Two shaft ends meet inside a pump, and this piece passes 33 N m from one to the other at up to 3,000 rpm. Take the plane midway between them as datum.

Both ends carry an external involute spline: 20 teeth, module 0.8, 25°, 17.6 over the tips, 14 at the roots, with teeth already cut 0.12 thin for play. Each spline runs from 0.56 to 12.56 either side of the datum. The axes can lie a few hundredths apart, and neither shaft may be forced over. The room is a round chamber 28 across, with floors at ±12.5; the shafts enter through 19 holes in the floors. The chamber's walls are aluminium and may stop the piece endwise. Mineral oil leakage wets it. One per pump, 3,000 pumps a year.

A plain sleeve does the job, with one spline broached right through for both shafts. It needs no shoulder or clip: at 24 long it floats by 1 in the 25 chamber, and its 25 outside can't enter the 19 holes.

The tooth spaces are cut at nominal width, because the shafts already carry the 0.12 play that lets the sleeve tilt. The bore of 15 and roots of 17.9 clear the shafts' roots and tips, so only flanks touch.

With the sleeve pushed to one end, about 10 mm of spline still bears, 1.3 high. The pressure is 33,000 / 8.15 / (20 x 1.3 x 10) = 16 MPa, or twice that if half the teeth carry. The wall outside the roots is 3.55 and sees about 15 MPa of shear.

It is turned from 20MnCr5 bar, broached while soft, hardened and phosphated. Chamfers of 0.5 lead the shafts in.

CAD program (CadQuery, mm):

```python
"""Coupling."""

import math
import cadquery as cq

CHAMFER = 0.5
SPLINE_MODULE = 0.8
SPLINE_TEETH = 20
SPLINE_ANGLE = 25
COUPLING_D, COUPLING_L, COUPLING_BORE, COUPLING_ROOT = 25, 24, 15, 17.9


def polar(r, degrees):
    return r * math.cos(math.radians(degrees)), r * math.sin(math.radians(degrees))


def toothed(module, teeth, angle, tip_d):
    """The section of an involute spline, its feet joined by straight lines inside the bore."""
    alpha, pitch_r, step = math.radians(angle), module * teeth / 2, 360 / teeth
    base_r = pitch_r * math.cos(alpha)
    thickness = module * math.pi / 2
    half = thickness / 2 / pitch_r + math.tan(alpha) - alpha
    first = math.tan(alpha) - module / math.sin(alpha) / base_r
    last = math.sqrt((tip_d / 2 / base_r) ** 2 - 1)
    rolls = [first + (last - first) * k / 6 for k in range(7)]
    flank = [(base_r * math.hypot(1, t), math.degrees(half - t + math.atan(t))) for t in rolls]
    foot_r, foot = flank[0]
    section = cq.Workplane("XY").moveTo(*polar(foot_r, foot - step))
    for at in (k * step for k in range(teeth)):
        rising = [polar(r, at - a) for r, a in flank]
        falling = [polar(r, at + a) for r, a in reversed(flank)]
        section = (
            section.lineTo(*rising[0])
            .spline(rising[1:], includeCurrent=True)
            .threePointArc(polar(tip_d / 2, at), falling[0])
            .spline(falling[1:], includeCurrent=True)
        )
    return section.close()


coupling_spline = toothed(SPLINE_MODULE, SPLINE_TEETH, SPLINE_ANGLE, COUPLING_ROOT).extrude(COUPLING_L)

coupling = (
    cq.Workplane("XY")
    .cylinder(COUPLING_L, COUPLING_D / 2)
    .faces(">Z")
    .workplane()
    .hole(COUPLING_BORE)
    .edges("%CIRCLE")
    .chamfer(CHAMFER)
    .cut(coupling_spline)
    .cut(coupling_spline.mirror("XY"))
)

result = coupling
```
